This is the cooled centre of the ring-shaped gel in our electrophoresis cell. It stands in a 28 mm glass bore and must leave at least 3 cm² of gel. Heights run up from the gel's lower face, where the core ends on a frit.

The gel makes 20 W over 100 mm at 500 V. Half goes inwards, to 100 ml/min of conductive buffer, insulated from the gel.

An acrylic head starts at 158 mm. Its socket is 17 mm across, then 16.1 mm from 171 to its floor at 174 mm. Two 3 mm coolant passages open there, 4.8 mm off the axis. A soft divider, 13.4 mm across its fins, hangs from that floor to 13 mm. A 3 mm capillary on the axis reaches the frit, sealed there by a 5 mm silicone sleeve.

Expect 4 to 50 °C, detergent and dilute bleach, and 300 a year.

The wall has to stop current yet pass heat. With 10 W through 3 mm, glass would drop about 5 °C; alumina drops 10 / (π × 0.016 × 0.1) × 0.003 / 25 = 0.2 °C. The core is pressed isostatically, fired, ground outside and glazed.

At 19 mm outside it leaves π/4 × (28² − 19²) = 332 mm² of gel, only 4.5 mm thick. The 13 mm bore squeezes the divider's fins by 0.2 mm a side, which parts the falling coolant from the rising, and both passages open inside it. 

The tip is 5 mm thick with a 4.6 mm hole, which squeezes the sleeve's wall from 1 to 0.8 mm. A cone above the hole leads the sleeve in.

The top is ground to a 16 mm neck that centres in the head with 0.05 mm a side. It is left unglazed, since glaze would use up that clearance. A 45° cone joins it to the body, gentler on brittle ceramic than a square step.

The part in FreeCAD (millimetres):

```python
"""Cooling core. The mouth's chamfer leads the divider in, and the floor's cone the tip seal."""

import FreeCAD as App
import Part
from FreeCAD import Vector

EDGE = 0.5
CORE_D = 19
CORE_BORE, CORE_L, CORE_NECK, CORE_TIP, TIP_BORE = 13, 174, 16, 5, 4.6
HEAD_Z = 158


def turned(*profile):
    """A body of revolution from (radius, height) corners."""
    points = [Vector(r, 0, z) for r, z in profile]
    face = Part.Face(Part.makePolygon(points + points[:1]))
    return face.revolve(Vector(0, 0, 0), Vector(0, 0, 1), 360)


def core_flank(stock=0):
    body, neck, step = CORE_D / 2 + stock, CORE_NECK / 2 + stock, HEAD_Z - EDGE
    return [(body, EDGE + stock), (body, step + neck - body), (neck, step), (neck, CORE_L + stock)]


stock = 0

bore, tip, top = CORE_BORE / 2, TIP_BORE / 2, CORE_L + stock

result = turned((tip, 0), (CORE_D / 2 - EDGE, 0), *core_flank(stock), (bore + EDGE, top), (bore, top - 2 * EDGE),
                (bore, CORE_TIP + bore - tip), (tip, CORE_TIP))
Part.show(result)
```
